An optical encoder at the back of a servo motor needs a part that keeps dust off its code disc, carries the main board, and holds a 3 mm infrared lamp over the disc's tracks, 10.8 mm from the axis on the -Y side; the air in there may reach about 100 °C. Heights count from the encoder housing's face, where a rim with a 38.8 mm bore surrounds the part: a detector board of 17.8 mm radius fills the side beyond y = -6 up to 2.2 mm, two pin headers with their sockets (each 10.6 x 2.1 mm, lying across the radius, 15.1 mm from the axis and 25° to either side of -Y) rise from it to the main board, the 26 mm disc turns between 4.3 and 5.3 mm, and the 39 mm main board lies at 12.5 mm, held by M2 screws at 16 mm radius (90°, 190°, 350°) that go on into the housing. The lamp has a flange 3.8 mm wide and 1 mm thick, is soldered to the main board, and shines forward; build 50,000 a year.

A closed ring with columns and a lamp socket is one moulding. PBT-GF30 stays stiff at 100 °C.

The ring is 38.6 mm outside, 0.1 mm a side inside the rim, and its 1.2 mm wall clears the detector board by 0.3 mm. The housing closes it in front and the main board behind, so the disc runs in its own chamber.

Three columns of 4.6 mm take the M2 screws and set the board's height, so clamping doesn't bend it. The two side columns pass between the disc, 0.7 mm away, and the detector board's straight edge.

The lamp sits in a 3.1 mm hole through a socket 4 mm deep, with a 4 mm recess for its flange. The socket hangs on two arms from the side columns and ends 3.2 mm above the disc. Ring and columns have 0.6° of draft and leave the mould along the axis without a slide.

The model, in FreeCAD:

```python
"""Emitter holder. A dust ring round the disc, with three columns for the board, and a socket that holds the emitter over the track."""

import math
import FreeCAD as App
import Part
from FreeCAD import Vector

M2_HOLE = 2.3
HOLDER_D, HOLDER_WALL, HOLDER_HIGH = 38.6, 1.2, 12.5
COLUMN_R, COLUMN_ANGLES, COLUMN_D = 16, (90, 190, 350), 4.6
TRACK_R = 10.8
EMITTER_SUNK = 1.3

Z = Vector(0, 0, 1)


def polar(r, angle):
    return r * math.cos(math.radians(angle)), r * math.sin(math.radians(angle))


def post(r, angle, d, high, taper):
    """A round post at a polar place, d wide at the top of the holder and narrower downwards."""
    low_r = d / 2 - high * math.tan(math.radians(taper))
    cone = Part.makeCone(low_r, d / 2, high, Vector(r, 0, HOLDER_HIGH - high))
    return cone.rotated(Vector(), Z, angle)


def arm(start, end, width, high, taper):
    """A straight arm under the top of the holder, narrower downwards."""
    along = end - start
    across = along.cross(Z).normalize()
    top = across * (width / 2)
    low = across * (width / 2 - high * math.tan(math.radians(taper)))
    down = Vector(0, 0, -high)
    corners = [start - top, start + top, start + low + down, start - low + down]
    return Part.Face(Part.makePolygon(corners + corners[:1])).extrude(along)


COLUMNS = [polar(COLUMN_R, a) for a in COLUMN_ANGLES]

r, lean = HOLDER_D / 2, HOLDER_HIGH * math.tan(math.radians(0.6))
ring = Part.makeCone(r, r - lean, HOLDER_HIGH).cut(
    Part.makeCone(r - HOLDER_WALL, r - HOLDER_WALL - lean, HOLDER_HIGH))
# the seam of the ring goes inside the first column
ring = ring.rotated(Vector(), Z, COLUMN_ANGLES[0])

solids = [post(COLUMN_R, a, COLUMN_D, HOLDER_HIGH, 0.6) for a in COLUMN_ANGLES]
solids.append(post(TRACK_R, 270, 6, 4, 1))
# an arm to each of the side columns
for x, y in COLUMNS[1:]:
    solids.append(arm(Vector(0, -TRACK_R, HOLDER_HIGH), Vector(x, y, HOLDER_HIGH), 3, 1.6, 1))
part = ring.multiFuse(solids).removeSplitter()

holes = [post(COLUMN_R, a, M2_HOLE + 2 * lean, HOLDER_HIGH, 0.6) for a in COLUMN_ANGLES]
for hole in holes:
    part = part.cut(hole)
part = part.cut(Part.makeCylinder(3.1 / 2, 4, Vector(0, -TRACK_R, HOLDER_HIGH - 4)))
part = part.cut(Part.makeCylinder(4 / 2, EMITTER_SUNK, Vector(0, -TRACK_R, HOLDER_HIGH - EMITTER_SUNK)))

result = part.removeSplitter()
Part.show(result)
```
